A stereo depth camera, 84 x 22 x 22 mm and 65 g, looks out through a window in a robot's front and must keep its aim while the robot rolls over tile joints. Its back has two M3 threads 44 mm apart, level with its centre, which must lie 37 mm above an aluminium plate; the plate has two M4 threads, also 44 mm apart, 20 mm behind the camera's back. Feet of other parts stand on the plate 45 mm from the centre line on one side and 77 mm on the other. One is needed for each of 200 robots a year.

At 200 a year a bent angle is the cheapest thing that holds a camera square. It is laser cut from 2 mm mild steel, bent once and zinc plated.

The upright leg stands flat against the camera's back and reaches its top edge, 48 mm above the plate. The foot runs 30 mm back, which leaves 10 mm of steel beyond the M4 screws' centres and room for a key behind the camera.

A width of 60 mm spans both pairs of screws and stays 15 mm clear of the nearer foot.

Stiffness matters more than strength here. Leg and foot together, bending up to the M4 screws, give about 195 N/mm at the camera's height, so with 65 g on them the first resonance is above 200 Hz, far above the shaking from floor joints.

Holes of 3.4 and 4.5 mm leave a little play to square the camera to its window.

The part in CadQuery (millimetres):

```python
"""Camera bracket."""

import math
import cadquery as cq


def cos(degrees):
    return math.cos(math.radians(degrees))


def pair(x, *rest):
    return [(x, *rest), (-x, *rest)]


CLEAR = {3: 3.4, 4: 4.5, 5: 5.5, 6: 6.6, 8: 9}
BODY_Z = 257
BODY_T = 6
BODY_TOP = BODY_Z + BODY_T
CAMERA, CAMERA_Y, CAMERA_SCREW_X, CAMERA_BRACKET = (84, 22, 22), -227, 22, (60, 2, 30)
TOWER_Z = 253
LEAN = 3.8
CAMERA_S = 47

CAMERA_Z = TOWER_Z + CAMERA_S * cos(LEAN)
CAMERA_BACK = CAMERA_Y + CAMERA[1]
CAMERA_FEET = pair(CAMERA_SCREW_X, CAMERA_BACK + 20)

width, t, leg = CAMERA_BRACKET
height = CAMERA_Z - BODY_TOP + CAMERA[2] / 2

bracket = (
    cq.Workplane("YZ")
    .polyline([(0, 0), (leg, 0), (leg, t), (t, t), (t, height), (0, height)])
    .close()
    .extrude(width / 2, both=True)
)
# the bend: inner radius t, outer radius 2 t
bracket = bracket.edges(cq.NearestToPointSelector((0, t, t))).fillet(t)
bracket = bracket.edges(cq.NearestToPointSelector((0, 0, 0))).fillet(2 * t)

bracket = (
    bracket.copyWorkplane(cq.Workplane("XY", origin=(0, 0, t)))
    .pushPoints([(x, y - CAMERA_BACK) for x, y in CAMERA_FEET])
    .hole(CLEAR[4])
    .copyWorkplane(cq.Workplane("XZ"))
    .pushPoints(pair(CAMERA_SCREW_X, CAMERA_Z - BODY_TOP))
    .hole(CLEAR[3])
)

result = bracket
```
